Air for a 2 kW rack server, 66 l/s, enters through this front panel, and no opening in it may let a 5 mm ball through. Measured from the centre line, rack face and underside, it stands on a floor whose top is at 1 mm and fits under a lid at 41.8 mm that begins 8 mm behind the rack face. The side walls' inner faces are 214.3 mm out up to 26 mm high and 218.8 mm out above 32 mm. The floor runs on 14 mm ahead of the rack face, but the walls begin at it. Ahead of them a rack ear stands at each end, 219.6 mm out, on a bracket that reaches in to 215.3 mm out and 1.5 mm ahead of the rack face. M3 flush screws come up through the floor 60 and 180 mm to each side, level with the rack face, and in through each wall 22 mm back and 36.5 mm up. A control panel with an 18.4 x 31 mm face shows through, 89 mm left and 21.4 mm up. Two M3 studs on the back of this part hold it, 13.2 mm to each side of its middle. The front is seen and touched, and must be earthed to the body. The yearly need is 3,000.

Open area and stiffness compete here. I fold 1 mm DC01 steel into a channel: a face 17 mm ahead of the rack face, a foot on the floor and a top flange under the lid, with end tabs inside the walls.

The face has 426 squares of 4 mm at 5.53 x 5.45 mm pitch. That is 51% open in the field and leaves webs of about 1.5 mm. Their 0.0066 m² passes 66 l/s at 10 m/s, which is fast, so two rows of 3.8 x 7.4 mm slots in the top flange, ahead of the lid, add 0.0044 m² where the space above is free.

A turret punch with a cluster tool makes many holes at each stroke. Formed collars hold the M3 threads, because 1 mm of sheet alone is too thin for them. The panel's studs, bought and not drawn here, are welded to the plain strips beside its opening. Dark powder coat then finishes the part; threads and earthing lands are masked. The panel opening leaves 0.4 mm all round.

The part in CadQuery (millimetres):

```python
"""Grille."""

import cadquery as cq

T = 1
RELIEF = 2
M = T / 2
M3 = 3
SKIRT_GAP = 0.7
COLLAR_H = 1.1
H = 42.8
BODY_W = 434
FRONT_W = 443
ROOF = H - T
WALL_X, STEP_X = BODY_W / 2 - T - SKIRT_GAP, FRONT_W / 2 - T - SKIRT_GAP
IN_X = WALL_X - T
SKIRT_Z = 32
PIN_Z = 36.5
FACE_Y, GRILLE_X, GRILLE_END, GRILLE_FOOT = -17, STEP_X - T, 32, 7
HOLE, HOLE_R, HOLE_PITCH, HOLE_X, HOLE_Z, HOLE_ROWS = 4, 0.8, (5.53, 5.45), 212.3, 8, 6
LEFT_COLUMNS, RIGHT_COLUMNS = 20, 52
PATCH_ROW, LEFT_PATCH, RIGHT_PATCHES = 2, (15, 16), (22, 23, 49, 50)  # columns counted from the ends
SLOT_Y, SLOT_SIZE, SLOT_PITCH, SLOT_COUNT = -1, (3.8, 7.4), (5.53, 8.6), (78, 2)
GRILLE_SCREW_Y, FOOT_SCREWS = 22, [(x, 0) for x in (-180, -60, 60, 180)]
PANEL_X = -89
PANEL_Z = H / 2
PANEL_W = 18.4
PANEL_H = 31
SIDES = (1, -1)


def block(x0, x1, y0, y1, z0, z1):
    return (
        cq.Workplane("XY")
        .box(abs(x1 - x0), abs(y1 - y0), abs(z1 - z0))
        .translate(((x0 + x1) / 2, (y0 + y1) / 2, (z0 + z1) / 2))
    )


def folded(outside, inside, bends):
    """Sheet between two blocks, with an inside bend radius of one thickness."""
    return outside.edges(bends).fillet(2 * T).cut(inside.edges(bends).fillet(T))


def grille_holes():
    fields = ((-1, LEFT_COLUMNS, LEFT_PATCH), (1, RIGHT_COLUMNS, RIGHT_PATCHES))
    return [(s * (HOLE_X - i * HOLE_PITCH[0]), HOLE_Z + j * HOLE_PITCH[1]) for s, columns, patch in fields
            for i in range(columns) for j in range(HOLE_ROWS) if j != PATCH_ROW or i not in patch]


tab_y = 2 * GRILLE_SCREW_Y - GRILLE_END
roof_y = tab_y - RELIEF

# foot, face and roof
grille = folded(
    block(-GRILLE_X, GRILLE_X, FACE_Y, roof_y, T, ROOF),
    block(-GRILLE_X, GRILLE_X, FACE_Y + T, roof_y, 2 * T, ROOF - T),
    "|X and <Y",
).cut(block(-GRILLE_X, GRILLE_X, GRILLE_FOOT, roof_y, T, 2 * T))

# roof behind the reliefs, with a tab down each side
grille = grille.union(block(-GRILLE_X + 4, GRILLE_X - 4, roof_y, tab_y, ROOF - T, ROOF))
grille = grille.union(
    folded(
        block(-GRILLE_X, GRILLE_X, tab_y, GRILLE_END, SKIRT_Z + 0.5, ROOF),
        block(-GRILLE_X + T, GRILLE_X - T, tab_y, GRILLE_END, SKIRT_Z + 0.5, ROOF - T),
        "|Y and >Z",
    )
)

for s in SIDES:
    grille = grille.cut(block(s * (IN_X - 2), s * GRILLE_X, -3, GRILLE_FOOT, T, 2 * T))
    grille = grille.cut(block(s * (GRILLE_X - 3), s * GRILLE_X, FACE_Y, FACE_Y + T, 3, ROOF - 2))
    # closes the end behind the ear
    z0, z1 = 3 + RELIEF, ROOF - 2 - RELIEF
    grille = grille.union(
        folded(
            block(s * (GRILLE_X - 4), s * GRILLE_X, FACE_Y, -2, z0, z1),
            block(s * (GRILLE_X - 4), s * (GRILLE_X - T), FACE_Y + T, -2, z0, z1),
            "|Z and <Y and >X" if s > 0 else "|Z and <Y and <X",
        )
    )

# The tapped collars that flush screws go into
grille = grille.union(
    cq.Workplane("XY", origin=(0, 0, 2 * T))
    .pushPoints(FOOT_SCREWS)
    .circle((M3 + T) / 2)
    .extrude(COLLAR_H)
)
grille = grille.cut(
    cq.Workplane("XY", origin=(0, 0, 2 * T - COLLAR_H))
    .pushPoints(FOOT_SCREWS)
    .circle(M3 / 2)
    .extrude(2 * COLLAR_H)
)
for s in SIDES:
    inner_x = s * (GRILLE_X - T)
    grille = grille.union(
        cq.Workplane("YZ", origin=(inner_x, GRILLE_SCREW_Y, PIN_Z))
        .circle((M3 + T) / 2)
        .extrude(-s * COLLAR_H)
    )
    grille = grille.cut(
        cq.Workplane("YZ", origin=(inner_x - COLLAR_H, GRILLE_SCREW_Y, PIN_Z))
        .circle(M3 / 2)
        .extrude(2 * COLLAR_H)
    )

# panel opening
front = cq.Workplane("XZ", origin=(0, FACE_Y + T + M, 0))
grille = grille.cut(
    front.center(PANEL_X, PANEL_Z).rect(PANEL_W + 0.8, PANEL_H + 0.8).extrude(2 * T)
)

# roof slots
grille = grille.cut(
    cq.Workplane("XY", origin=(0, SLOT_Y, ROOF - T - M))
    .rarray(*SLOT_PITCH, *SLOT_COUNT)
    .rect(*SLOT_SIZE)
    .extrude(2 * T)
)

# face vents
vent = cq.Sketch().rect(HOLE, HOLE).vertices().fillet(HOLE_R).reset()
grille = grille.cut(
    cq.Workplane("XZ", origin=(0, FACE_Y + T + M, 0))
    .pushPoints(grille_holes())
    .placeSketch(vent)
    .extrude(2 * T)
)

result = grille
```
